A plug-on surge arrester takes each phase from a spring clip on the busbar to a gas discharge tube. Design the conductor between them.

Heights run forward from the bar's front face, depths out from a flat plastic deck beside the clip, and widths from the bar's centreline.

- Clip: the flat back of its bridge, 13 mm wide, faces the bar at height 13.2 mm, from depth 5.9 to 16.3 mm.
- Gas tube: 16 mm across, standing square to the deck on the conductor, axis at height 25.5 mm.
- Deck: two 2.2 mm plastic studs at height 21.5 mm, 11 mm either side. Their ends can be headed to 4.2 mm.
- Passage from clip to tube: 9.6 mm wide at heights 15.1 to 16.6 mm. Stay above height 11.7 mm.
- Surge: 7.5 kA, 10/350 µs.
- Plugging on pushes the clip forward with 19 N, which must not reach the tube.
- Air up to 40 °C; 90,000 a year.

Surge heat does not set the section here. A 7.5 kA pulse that halves in 350 µs carries 7,500² x 0.00035 / 1.39 = 14,200 A²s, and warms 10.8 mm² of copper by less than 1 K.

Bending decides the thickness. The 19 N acts 10.5 mm from the plate, so a leg 9 x 1.2 mm sees 19 x 10.5 / 2.16 = 92 MPa. Strip of 0.8 mm would see 208 MPa, about where half-hard copper yields. The strip must not be annealed.

The 9 mm width passes the 9.6 mm gap with 0.3 mm a side. The leg turns under the clip's bridge and overlaps it by 9.6 mm, which gives room for a weld.

Two wings, 29 mm across, take the studs, so the deck carries the plugging force and the tube's joints do not. At 11 mm out, the stud heads clear the tube by 1.6 mm.

At 90,000 a year a progressive die trims, pierces and bends it. Tin plating helps the tube's solder to wet.

CAD program (CadQuery, mm):

```python
"""Phase link. X runs across from the bar's centreline and Y forward, with the bar's front face at Y = 10. The deck lies at Z = 18.5, and depths run from it toward -Z."""

import cadquery as cq

WALL = 1.8
RIB = 1.5
PLAY = 0.2
BODY_W = 29.5
FLOOR = BODY_W - WALL
LINK_T = 1.2
LINK_R = 1.6
LINK_Y = 22
LINK_TIP = 3
NOSING = 1
PHASE_LINK_W = 9
STUDS = [(side * 11, 31.5) for side in (1, -1)]
STUD_D = 2.2
WING = 7
VARISTOR_T = 5
ELECTRODE_T = 0.8
PHASE_TUBE_Y = 35.5
SOLDER, STACK_PLAY = 0.1, 0.5  # a solder joint's thickness, and the room for tolerances behind the deck
NEUTRAL_Z = FLOOR - STACK_PLAY - LINK_T  # from here to DECK_Z: the parts behind the deck, added up from the housing's floor
VARISTOR_Z = NEUTRAL_Z - SOLDER - VARISTOR_T
PLATE_Z = VARISTOR_Z - SOLDER - ELECTRODE_T
DECK_Z = PLATE_Z - RIB
LINK_Z = DECK_Z - LINK_T
BRIDGE_Y = LINK_Y + LINK_T


def mirrored(*half):
    """A symmetric line from its right half."""
    return [(-x, y) for x, y in reversed(half)] + list(half)


LEG_Y = BRIDGE_Y + LINK_R
PHASE_HALF = [(PHASE_LINK_W / 2, PHASE_TUBE_Y + 6), (PHASE_LINK_W / 2, STUDS[0][1] + WING / 2),  # two wings for the studs
              (STUDS[0][0] + WING / 2, STUDS[0][1] + WING / 2), (STUDS[0][0] + WING / 2, STUDS[0][1] - WING / 2), (PHASE_LINK_W / 2, STUDS[0][1] - WING / 2),
              (PHASE_LINK_W / 2, LEG_Y)]

plate = (
    cq.Workplane("XY", origin=(0, 0, LINK_Z))
    .polyline(mirrored(*PHASE_HALF))
    .close()
    .extrude(LINK_T)
    .edges("|Z and (not <Y)")
    .fillet(NOSING)
    .faces(">Z")
    .workplane(origin=(0, 0, 0))
    .pushPoints(STUDS)
    .hole(STUD_D + PLAY)
)

# the leg, bent down from the plate with the inner radius LINK_R, its tip's corners rounded
leg = (
    cq.Workplane("YZ")
    .polyline([
        (LEG_Y + 1, DECK_Z), (LINK_Y, DECK_Z), (LINK_Y, LINK_TIP),
        (BRIDGE_Y, LINK_TIP), (BRIDGE_Y, LINK_Z), (LEG_Y + 1, LINK_Z),
    ])
    .close()
    .extrude(PHASE_LINK_W / 2, both=True)
    .edges("|X and >Z and <Y")
    .fillet(LINK_R + LINK_T)
    .edges(cq.selectors.NearestToPointSelector((0, BRIDGE_Y, LINK_Z)))
    .fillet(LINK_R)
    .edges("|Y and <Z")
    .fillet(NOSING)
)

result = plate.union(leg)
```
